An X-ray ring surrounds a patient. This piece is its fixed rear wall. Origin on the ring's axis at the front face; z points forward, x down.

The bore stays clear to 770 mm, and the rear face lies at z = -200. The front carrier ends in a thin sleeve, 385 to 389.65 mm in radius, at z = -111 to -91; twelve M3 screws join the two there.

A bearing collar, 407 to 424.5 mm in radius, stands on the wall at z = -193, with eleven M5 screws on a radius of 415.5. Two gearmotors hang behind at (460, ±242), each with a 40 mm pilot and four M5 screws, 48 mm square and turned by 23°. Belt rollers stand in front, on M6 screws near (396, ±279); the roller at -y stands 10 mm further forward.

Two housings cover motors and belts from behind, on six M4 screws at (400, ±212), (266, ±338) and (462, ±32), and an M3 screw in each ear's slanted edge, at (326, ±332). Their front plate stands on four M4 spacers in front of the wall, at (496, ±208) and (494, ±276). A circuit board sits behind on four M3 spacers, 50 mm apart along x and 90 along y, round (428, 112). An earth wire has an M6 screw at (404, -150). Five cables pass into the collar through 8 mm holes on a radius of 414, at 20.6, 23.4, 30.6, 32 and 33.4° from x toward y. A 4 mm gauge pin goes through the bottom of the sleeve at z = -154, to zero the detector's ring and the source's. The detector's ring turns close round the sleeve, at a radius of 396 mm.

The source's turning ring begins at z = -157, with an edge 458 to 468 mm in radius. Belts run behind it, out to about 436 mm, and fingers must stay out. The wall carries about 80 kg, with 300 N m of tilt. Six a year.

Wall, sleeve and motor seats must be true to one axis, since belts and a large bearing depend on them. I mill them from one thick 7075-T6 plate. A welded wall and sleeve would move as they cool, and would need the same milling again.

The wall is 7 mm thick, with an ear at each side of the bottom for the motors. A sleeve of 385 to 394.5 mm radius runs forward to z = -91. Over its last 20 mm it is bored out to 389.75, so it laps the front carrier's sleeve with 0.1 mm of play. The 4.75 mm left holds more than nine turns of M3. Stress there is well below 1 MPa.

One roller stands on a 10 mm pad, which brings it in line with its belts.

Round the top, a rim 6 mm thick reaches forward to z = -159. That leaves 2 mm to the source's turning ring along the axis and 4 mm across it: a slot of just under 5 mm, too little for a finger. The belts lie 12 mm inside the rim. Exposed edges are broken by 0.3 mm, and the piece is painted.

The part in CadQuery (millimetres):

```python
"""Rear carrier."""

import math
import cadquery as cq

THREAD_PITCH = {3: 0.5, 6: 1}
CLEARANCE = {5: 5.5}
TAP_DRILL = {3: 2.5, 6: 5}
DRILL_POINT = 0.3
PILOT_PLAY = 0.06
EDGE_BREAK = 0.3


def polar(r, angle):
    return r * math.cos(math.radians(angle)), r * math.sin(math.radians(angle))


def both_ears(points):
    return [(x, s * y) for s in (1, -1) for x, y in points]


def level(z):
    return cq.Workplane("XY", origin=(0, 0, z))


def tapped(plane, size, depth):
    """A blind tapped hole with the drill's point; the plane lies at its mouth, z pointing out of the metal."""
    r, core, over = size / 2, TAP_DRILL[size] / 2, 1.5
    deep = depth + 3 * THREAD_PITCH[size]
    profile = [(0, over), (r, over), (r, -depth), (core, -depth), (core, -deep), (0, -deep - 2 * DRILL_POINT * core)]
    tool = cq.Workplane("XZ").polyline(profile).close().revolve(360, (0, 0), (0, 1))
    return cq.Workplane(obj=tool.val().moved(cq.Location(plane)))


CUBE_SCREWS = 24
CUBE_SPIGOT = 40
IDLER_HUB = 17
IDLER_THROW = 4
RING_BORE = 385
RING_WIDE = 200
REAR_R = 454
REAR_T = 7
SOURCE_Z = (-157, -92)
TUBE_R = 394.5
LAP_Z = (-111, -91)
REAR_FACE, SKIRT_Z = REAR_T - RING_WIDE, SOURCE_Z[0] - 2
COLLAR_CIRCLE = 414
RING_DRIVES = [(460, s * 242, s * 157) for s in (1, -1)]  # for the detector, and for the source
IDLER_PAD, IDLER_SPOTS = 10, [polar(480, 35.2), polar(482, -35.6)]  # an idler wraps each belt half round its pulley
IDLER_FEET = [(x + IDLER_THROW, y) for x, y in IDLER_SPOTS]
GAUGE_PIN = -154  # a pin of 4 through the bottom of the bore zeroes both rings
LAP_R = (RING_BORE + TUBE_R) / 2
COLLAR_SCREWS = [polar(COLLAR_CIRCLE + 1.5, a) for a in (11, 27, 62, 100, 140, 180, 220, 260, 295, 322, 340)]
RING_CABLES, CABLE_APART, CABLE_HOLE = (22, 32), 1.4, 8  # angles of the plugs of the detector's and the source's cable guide
RING_CABLE_HOLES = [polar(COLLAR_CIRCLE, a + k * CABLE_APART) for a, ks in zip(RING_CABLES, ((-1, 1), (-1, 0, 1))) for k in ks]
EAR_HALF = [(250, 352), (503, 286), (503, 199), (475, 199)]
EAR_PLATE = EAR_HALF + [(x, -y) for x, y in reversed(EAR_HALF)]
EAR_POSTS = both_ears([(496, 208), (494, 276)])
HOUSING_SCREWS = both_ears([(400, 212), (266, 338), (462, 32)])
EAR_EDGE = (EAR_HALF[1][0] - EAR_HALF[0][0], EAR_HALF[1][1] - EAR_HALF[0][1])
EAR_SCREWS = [
    cq.Plane(
        origin=(EAR_HALF[0][0] + 0.3 * EAR_EDGE[0], s * (EAR_HALF[0][1] + 0.3 * EAR_EDGE[1]), REAR_FACE - REAR_T / 2),
        xDir=(0, 0, 1),
        normal=(-EAR_EDGE[1], s * EAR_EDGE[0], 0),
    )
    for s in (1, -1)
]
BOARD_SCREWS = [(428 + x, 112 + y) for x in (-25, 25) for y in (-45, 45)]
RING_EARTH = (404, -150)
DRIVE_SCREWS = []
for x, y, turn in RING_DRIVES:
    for k in range(4):
        dx, dy = polar(CUBE_SCREWS * math.sqrt(2), turn + 45 + 90 * k)
        DRIVE_SCREWS.append((x + dx, y + dy))

# The rear plate with its ears
ears = (
    level(-RING_WIDE).polyline(EAR_PLATE).close().extrude(REAR_T)
    .edges("|Z").edges(">>X[-2]").fillet(12)
    .edges("|Z").edges(">X").fillet(10)
)
carrier = level(-RING_WIDE).circle(REAR_R).extrude(REAR_T).union(ears)
carrier = carrier.edges("|Z").filter(lambda e: 250 < e.Center().x < 400).fillet(12)

# The skirt, part of a ring
skirt = (
    level(REAR_FACE)
    .moveTo(*polar(REAR_R, 49))
    .threePointArc((-REAR_R, 0), polar(REAR_R, -49))
    .lineTo(*polar(REAR_R - 6, -49))
    .threePointArc((6 - REAR_R, 0), polar(REAR_R - 6, 49))
    .close()
    .extrude(SKIRT_Z - REAR_FACE)
)

# The tube with its lap, the idler's pad and the spigots of the drives
carrier = (
    carrier.union(skirt)
    .union(level(REAR_FACE).circle(TUBE_R).extrude(LAP_Z[1] - REAR_FACE))
    .cut(level(-RING_WIDE).circle(RING_BORE).extrude(RING_WIDE))
    .cut(level(LAP_Z[0]).circle(LAP_R).extrude(-LAP_Z[0]))
    .union(level(REAR_FACE).pushPoints([IDLER_SPOTS[1]]).circle(IDLER_HUB + IDLER_THROW).extrude(IDLER_PAD))
    .cut(level(-RING_WIDE).pushPoints([d[:2] for d in RING_DRIVES]).circle((CUBE_SPIGOT + PILOT_PLAY) / 2).extrude(REAR_T))
)

# Chamfers the edges that lie level at these heights, where a hand may meet them
carrier = carrier.edges().filter(
    lambda e: any(abs(e.Center().z - z) < 0.001 for z in (-RING_WIDE, SKIRT_Z))
).chamfer(EDGE_BREAK)

# Holes through the rear plate
for d, points in (
    (CLEARANCE[5], COLLAR_SCREWS),
    (CABLE_HOLE, RING_CABLE_HOLES),
    (5, DRIVE_SCREWS),
    (4, EAR_POSTS + HOUSING_SCREWS),
    (3, BOARD_SCREWS),
    (6, [RING_EARTH, IDLER_FEET[0]]),
):
    carrier = carrier.cut(level(-RING_WIDE).pushPoints(points).circle(d / 2).extrude(REAR_T))

# Blind tapped holes
carrier = carrier.cut(tapped(cq.Plane(origin=(*IDLER_FEET[1], REAR_FACE + IDLER_PAD)), 6, 11))
for plane in EAR_SCREWS:
    carrier = carrier.cut(tapped(plane, 3, 10))

# Holes through the tube
lap_screw = cq.Workplane("YZ", origin=(RING_BORE - 1, 0, sum(LAP_Z) / 2)).circle(3 / 2).extrude(TUBE_R - RING_BORE + 2)
for angle in range(15, 360, 30):
    carrier = carrier.cut(lap_screw.rotate((0, 0, 0), (0, 0, 1), angle))
carrier = carrier.cut(cq.Workplane("YZ", origin=(RING_BORE - 1, 0, GAUGE_PIN)).circle(4 / 2).extrude(TUBE_R - RING_BORE + 2))

result = carrier
```
